A corrugated hose brings air and signals to the robot's tool, and it must end on the tilting head. Design the piece that holds its end. x and y are from the tool flange's axis, h is height behind the flange's face.

- The head has a pad facing +y at y = 112, from x = 66 to 118 and h = 118 to 146, with M8 threads at x = 78 and 106, h = 132.
- The hose clamp lies against a face at h = 38, on the tool's side, with screws M8 at (313, 87) and (401, 134). It holds the hose's middle at h = -12.
- A swivel's inlet must be kept from turning. Its lug, also below h = 38, has M8 threads at (142, 66) and (180, 66). Its block, from x = 126 to 196 and y = 0 to 46, rises to h = 56.
- A gearbox on the axis is 220 mm across up to h = 65, and 254 from there to 100.

Allow 150 N of hose pull in any direction. 600 a year, in dust and oil mist.

Two faces at right angles have to be joined, so one bent sheet will do: 6 mm S235, laser-cut, folded once and painted.

The flat part lies at h = 38 to 44 and carries both the swivel's inlet and the hose clamp. Its inner edge is cut at a slant and clears the 220 mm gearbox by about 7 mm. Beside the swivel's block it runs at y = 50, 4 mm clear. A tab 52 mm wide folds up to the pad, with two 9 mm holes.

The flat part is bent most by a pull along the tool's axis. At the swivel's first hole the arm is 53 mm wide, 44 net: 150 N x 215 mm over 44 x 6²/6 mm³ gives 122 MPa, about half of yield. At the pad, 150 N x 265 mm makes 1.4 kN on each of two screws 28 mm apart, which their clamping holds by friction.

The tab suffers most from a pull along y. 150 N x 265 mm twists it: over 0.31 x 52 x 6² mm³ that is 69 MPa of shear. At the pad's lower edge 150 N x 130 mm also bends it: over 52 x 6²/6 mm³ that is 63 MPa. Together they equal a tension of about 135 MPa, 57% of yield, the highest in the arm.

The model, in FreeCAD:

```python
"""Hose arm. x and y are the brief's; z = 0 is the flat part's face toward the tool, at h = 38.

The pad's heights in HOSE_PAD_AT, HOSE_PAD and HOSE_ARM_SCREWS are h - 250.
"""

import math
import FreeCAD as App
import Part
from FreeCAD import Vector


def polar(radius, angle, centre=(0, 0)):
    return (centre[0] + radius * math.cos(math.radians(angle)), centre[1] + radius * math.sin(math.radians(angle)))


def ring(count, radius, start=0, centre=(0, 0)):
    return [polar(radius, start + 360 * k / count, centre) for k in range(count)]


FLANGE_OUT = 250
CLEAR = {3: 3.4, 4: 4.5, 5: 5.5, 6: 6.6, 8: 9, 10: 11, 12: 13.5, 16: 17.5, 24: 30}
HOSE_CLAMP_SCREWS = [(0, -50), (0, 50)]
HOSE_PAD_AT, HOSE_PAD_Y = (92, -118), 112  # carries the hose arm
HOSE_PAD = (HOSE_PAD_AT[0] - 26, HOSE_PAD_AT[1] - 14, HOSE_PAD_AT[0] + 26, HOSE_PAD_AT[1] + 14)
HOSE_ARM_SCREWS = ring(2, 14, 0, HOSE_PAD_AT)
SWIVEL_INLET_SCREWS = [(142, 66), (180, 66)]
HOSE_ARM_Z, TOOL_CLAMP, TOOL_CLAMP_TURN = 38, (357, 110), 118


def outline(corners):
    """A polygon of corners (u, v) or (u, v, radius)."""
    bends = []  # each corner's point, or the start, middle and end of its arc
    for before, (u, v, *radius), after in zip(corners[-1:] + corners, corners, corners[1:] + corners[:1]):
        corner, r = Vector(u, v, 0), sum(radius)
        if not r:
            bends.append([corner])
            continue
        back = (Vector(before[0], before[1], 0) - corner).normalize()
        on = (Vector(after[0], after[1], 0) - corner).normalize()
        half = back.getAngle(on) / 2
        start = corner + back * (r / math.tan(half))
        middle = corner + (back + on).normalize() * (r / math.sin(half) - r)
        end = corner + on * (r / math.tan(half))
        bends.append([start, middle, end])
    edges = []
    for bend, following in zip(bends, bends[1:] + bends[:1]):
        if len(bend) == 3:
            edges.append(Part.Arc(*bend).toShape())
        edges.append(Part.LineSegment(bend[-1], following[0]).toShape())
    return Part.Face(Part.Wire(edges))


def pierced(shape, t, d, points):
    """A plate of thickness t on z = 0, with through holes of diameter d."""
    plate = shape.extrude(Vector(0, 0, t))
    return plate.cut([Part.makeCylinder(d / 2, t + 2, Vector(u, v, -1)) for u, v in points])


t = 6
bend_radius = 1.5 * t
TOOL_CLAMP_HOLES = [polar(v, TOOL_CLAMP_TURN + 90, TOOL_CLAMP) for _, v in HOSE_CLAMP_SCREWS]
HOSE_ARM_BEND = [(HOSE_PAD[2], HOSE_PAD_Y - 9), (HOSE_PAD[0], HOSE_PAD_Y - 9)]
HOSE_ARM_FOOT = HOSE_ARM_Z + 15 - FLANGE_OUT
(x1, y), (x0, _) = HOSE_ARM_BEND

# Flat part
flat = pierced(
    outline([
        *HOSE_ARM_BEND,
        (HOSE_PAD[0], 98),
        (120, 50, 20),
        (280, 50, 60),
        *((*polar(68, TOOL_CLAMP_TURN - 90 + angle, TOOL_CLAMP), 8) for angle in (-18, 18)),
        (296, y, 60),
    ]),
    t, CLEAR[8], TOOL_CLAMP_HOLES + SWIVEL_INLET_SCREWS,
)

# Bend
hinge = Vector(x1, y, t + bend_radius)
section = Part.Face(Part.makePolygon([
    Vector(x0, y, 0), Vector(x0, y, t), Vector(x1, y, t), Vector(x1, y, 0), Vector(x0, y, 0),
]))
bend = section.revolve(hinge, Vector(1, 0, 0), 90)

# Flange, drawn with u along -x and v along +z
width, height = x1 - x0, HOSE_PAD[3] - HOSE_ARM_FOOT
flange = pierced(
    outline([(0, 0), (width, 0), (width, height, 6), (0, height, 6)]),
    t, CLEAR[8], [(HOSE_PAD[2] - x, z - HOSE_ARM_FOOT) for x, z in HOSE_ARM_SCREWS],
)
flange.Placement = App.Placement(
    hinge + Vector(0, bend_radius, 0),
    App.Rotation(Vector(-1, 0, 0), Vector(0, 0, 1), Vector(0, 1, 0), "XYZ"),
)

result = flat.fuse([bend, flange]).removeSplitter()
Part.show(result)
```
